Please design the cover under a spraying drone's centre frame. It keeps drift and splash off the electronics. Datum: the craft's centre, on the frame plate's underside; y runs to the tail.

- Plate: edge at y ±122 on the centre line; 3.4 mm holes at (±97.9, ±56.5); 3 mm high screw heads under it, 58 from the centre.
- Canopy: rim 1 mm above datum, through (165, 37), (114.5, 124.4), (52, 160.5), (52, 188), (46, 194) and mirrored; M3 screws at (±155.7, ±62.2) and (±28, ±200.5).
- Leg fittings: 62 wide, from 119 outward, at 60, 120, 240 and 300 degrees.
- Screw heads, 7 mm: x ±126 and ±150, y ±26.3.
- Battery socket: 82 x 22 at (0, 165), M3 screws at y 148 and 182.
- Grommets for 15 mm holes: (120, -69), (0, 133). Antenna threads, 6.35 mm: (138, 52), (-138, -52).

Battery packs lie 50 mm below. 3,000 a year.

This is a thin tray with many openings and fixing points, so I mould it in ABS with a 2 mm wall. All its holes and bosses then come from one tool.

The flange lies flat against the plate and follows the canopy's rim. It is cut away round the leg fittings, with 0.5 mm a side, and has 9 mm holes for the other screw heads. In the middle a round belly drops 12 mm, clears the heads under the plate and gathers condensation, which leaves by a 4 mm hole.

Fourteen bosses, 8 mm across and 8 mm long, have 4 mm holes for M3 threaded inserts, because screws cut straight into ABS would wear with repeated service. The eight under the canopy's screws rise 1 mm as collars. The canopy lands on them, and they set the gap for a seal.

Nose and tail reach some 70 mm beyond the plate, so ribs 6 mm high stiffen them. The ribs are 1.3 mm thick, thin enough against the wall to limit sink marks.

CAD program (FreeCAD, mm):

```python
"""Lower shell."""

import FreeCAD as App
import Part
from FreeCAD import Vector
from math import cos, pi, radians, sin, tan, atan2

ARM_ANGLES = (0, 60, 120, 180, 240, 300)
LEG_ARMS = (1, 2, 4, 5)
PLATE_T = 2
BLOCK_FROM = 119
BLOCK_TO = 165
BLOCK_W = 60
BLOCK_H = 48
BLOCK_SCREWS = [(x, y) for x in (126, 150) for y in (-26.3, 26.3)]
FRAME_TOP = BLOCK_H / 2 + PLATE_T
SIDE_ANGLES = (30, 150, 210, 330)
SHELL_SCREW_R = 113
SHELL_WALL = 2
SHELL_FILLET = 1.2
RIM_Z = -25
RIM_FLAT = 37
NOSE_HALF = 52
NOSE_Y = 194
NOSE_CHAMFER = 6
RIM_SIDE = BLOCK_TO * cos(pi / 6) + RIM_FLAT / 2
EAR_D = 11
EAR_OUT = 4.5
EAR_SHIFT = 24
END_EAR_X = 28
END_EAR_OUT = 6.5
COLLAR_D, COLLAR_H = 7, RIM_Z + FRAME_TOP  # the canopy lands on collars, which set the seal's squeeze
BELLY_R, BELLY_DEPTH, BELLY_SLOPE, DRAIN_D = 104, 12, 25, 4
RIB_PATH, RIB_T, RIB_H = ((16, 99), (47, 153), (47, 186)), 1.3, 6  # under nose and tail
BOSS_D = 8
BOSS_L = 8
INSERT_D = 4
INSERT_HOLE_L = 6.5
GROMMETS = [(120, -69), (0, 133)]
GROMMET_HOLE = 15
INLET_Y = 165
INLET = (82, 22)
INLET_EAR = 17
STUBS = [(-138, -52), (138, 52)]
SMA_D = 6.35


def polar(r, angle, across=0):
    a = radians(angle)
    return r * cos(a) - across * sin(a), r * sin(a) + across * cos(a)


def grid(width, length, y=0):
    return [(i * width / 2, y + j * length / 2) for i in (-1, 1) for j in (-1, 1)]


SHELL_SCREWS = [polar(SHELL_SCREW_R, a) for a in SIDE_ANGLES]
INLET_SCREWS = [(0, INLET_Y - INLET_EAR), (0, INLET_Y + INLET_EAR)]
EARS = [polar(RIM_SIDE + EAR_OUT, a, s * EAR_SHIFT) for a, s in zip(SIDE_ANGLES, (-1, 1, -1, 1))]
EARS += grid(2 * END_EAR_X, 2 * (NOSE_Y + END_EAR_OUT))
EAR_ANGLES = (*SIDE_ANGLES, 270, 90, 270, 90)
INSERTS = [(x, y, COLLAR_H) for x, y in EARS] + [(x, y, 0) for x, y in SHELL_SCREWS + INLET_SCREWS]


def rounded_plate(x, y, width, length, radius):
    plate = Part.makeBox(width, length, SHELL_WALL, Vector(x, y, -SHELL_WALL))
    return plate.makeFillet(radius, [e for e in plate.Edges if e.BoundBox.ZLength > SHELL_WALL / 2])


def rim_plate():
    corner = polar(BLOCK_TO, 60, RIM_FLAT)
    quarter = [(BLOCK_TO, RIM_FLAT), polar(BLOCK_TO, 60, -RIM_FLAT), (NOSE_HALF, corner[1] - (NOSE_HALF - corner[0]) * tan(pi / 6)),
               (NOSE_HALF, NOSE_Y - NOSE_CHAMFER), (NOSE_HALF - NOSE_CHAMFER, NOSE_Y)]
    half = quarter + [(-x, y) for x, y in reversed(quarter)]
    points = [Vector(x, y, 0) for x, y in half + [(-x, -y) for x, y in half]]
    down = Vector(0, 0, -SHELL_WALL)
    rim = Part.Face(Part.makePolygon(points + points[:1])).extrude(down)

    r = EAR_D / 2
    a, b, c, d = Vector(-EAR_D, -r, 0), Vector(0, -r, 0), Vector(0, r, 0), Vector(-EAR_D, r, 0)
    outline = Part.Wire([
        Part.LineSegment(a, b).toShape(),
        Part.Arc(b, Vector(r, 0, 0), c).toShape(),
        Part.LineSegment(c, d).toShape(),
        Part.LineSegment(d, a).toShape(),
    ])
    ear = Part.Face(outline).extrude(down)
    ears = []
    for (x, y), angle in zip(EARS, EAR_ANGLES):
        place = App.Placement(Vector(x, y, 0), App.Rotation(Vector(0, 0, 1), angle))
        ears.append(ear.transformed(place.toMatrix()))
    return rim.multiFuse(ears).removeSplitter()


def shell_flange():
    cuts = []
    holes = [(x, y, GROMMET_HOLE / 2) for x, y in GROMMETS]
    holes += [(x, y, SMA_D / 2 + 0.1) for x, y in STUBS]
    for k, a in enumerate(ARM_ANGLES):
        if k in LEG_ARMS:
            width = BLOCK_W + 3
            pocket = rounded_plate(BLOCK_FROM - 1, -width / 2, 60, width, 3)
            cuts.append(pocket.rotated(Vector(0, 0, 0), Vector(0, 0, 1), a))
        else:
            holes += [(*polar(x, a, y), 4.5) for x, y in BLOCK_SCREWS]
    for x, y, r in holes:
        cuts.append(Part.makeCylinder(r, SHELL_WALL, Vector(x, y, -SHELL_WALL)))
    width, length = INLET[0] + 0.5, INLET[1] + 0.5
    cuts.append(rounded_plate(-width / 2, INLET_Y - length / 2, width, length, 3))
    return rim_plate().cut(cuts)


def belly(inset):
    radius = BELLY_R - inset / cos(radians(BELLY_SLOPE))
    depth = BELLY_DEPTH - inset
    bowl = Part.makeCone(radius - depth * tan(radians(BELLY_SLOPE)), radius, depth, Vector(0, 0, -depth))
    return bowl.makeFillet(8 - inset, [e for e in bowl.Edges if e.BoundBox.ZMax < -depth + 0.01])


def rib_outline(inset, z):
    (x0, y0), (x1, y1), (x2, y2) = RIB_PATH
    radius = 20
    half = RIB_T / 2 - inset
    turn = atan2(x1 - x0, y1 - y0)
    along = Vector(sin(turn), cos(turn), 0)
    across = Vector(cos(turn), -sin(turn), 0)
    middle = Vector(cos(turn / 2), -sin(turn / 2), 0)
    centre = Vector(x1 - radius, y1 + radius * tan(turn / 2), z)

    def side(offset):
        r = radius + offset
        return (Vector(x0, y0, z) + along * inset + across * offset,
                centre + across * r,
                centre + middle * r,
                centre + Vector(r, 0, 0),
                Vector(x2 + offset, y2 - inset, z))

    a, b, c, d, e = side(half)
    f, g, h, i, j = side(-half)
    return Part.Wire([
        Part.LineSegment(a, b).toShape(),
        Part.Arc(b, c, d).toShape(),
        Part.LineSegment(d, e).toShape(),
        Part.LineSegment(e, j).toShape(),
        Part.LineSegment(j, i).toShape(),
        Part.Arc(i, h, g).toShape(),
        Part.LineSegment(g, f).toShape(),
        Part.LineSegment(f, a).toShape(),
    ])


def make_lower_shell():
    shell = shell_flange().fuse(belly(0)).removeSplitter()
    belly_edge_r = BELLY_R - SHELL_WALL * tan(radians(BELLY_SLOPE))
    shell = shell.makeFillet(SHELL_FILLET, [
        e for e in shell.Edges
        if isinstance(e.Curve, Part.Circle)
        and abs(e.Curve.Center.z + SHELL_WALL) < 0.01
        and abs(e.Curve.Radius - belly_edge_r) < 0.01
    ])

    rib = Part.makeLoft([rib_outline(0, -SHELL_WALL),
                         rib_outline(RIB_H * tan(radians(1)), -SHELL_WALL - RIB_H)], True, True)
    ribs = [rib, rib.mirror(Vector(0, 0, 0), Vector(1, 0, 0))]
    ribs += [r.mirror(Vector(0, 0, 0), Vector(0, 1, 0)) for r in ribs]
    shell = shell.multiFuse(ribs).removeSplitter()
    shell = shell.cut(belly(SHELL_WALL))

    bosses = [Part.makeCone(BOSS_D / 2 - 0.2, BOSS_D / 2, BOSS_L, Vector(x, y, -BOSS_L))
              for x, y in EARS + SHELL_SCREWS + INLET_SCREWS]
    shell = shell.multiFuse(bosses).removeSplitter()
    collars = [Part.makeCylinder(COLLAR_D / 2, COLLAR_H, Vector(x, y, 0)) for x, y in EARS]
    shell = shell.multiFuse(collars).removeSplitter()

    holes = [Part.makeCylinder(INSERT_D / 2, INSERT_HOLE_L, Vector(x, y, z - INSERT_HOLE_L))
             for x, y, z in INSERTS]
    holes.append(Part.makeCylinder(DRAIN_D / 2, BELLY_DEPTH, Vector(0, 0, -BELLY_DEPTH)))  # condensation drains here
    return shell.cut(holes).removeSplitter()


result = make_lower_shell()
Part.show(result)
```
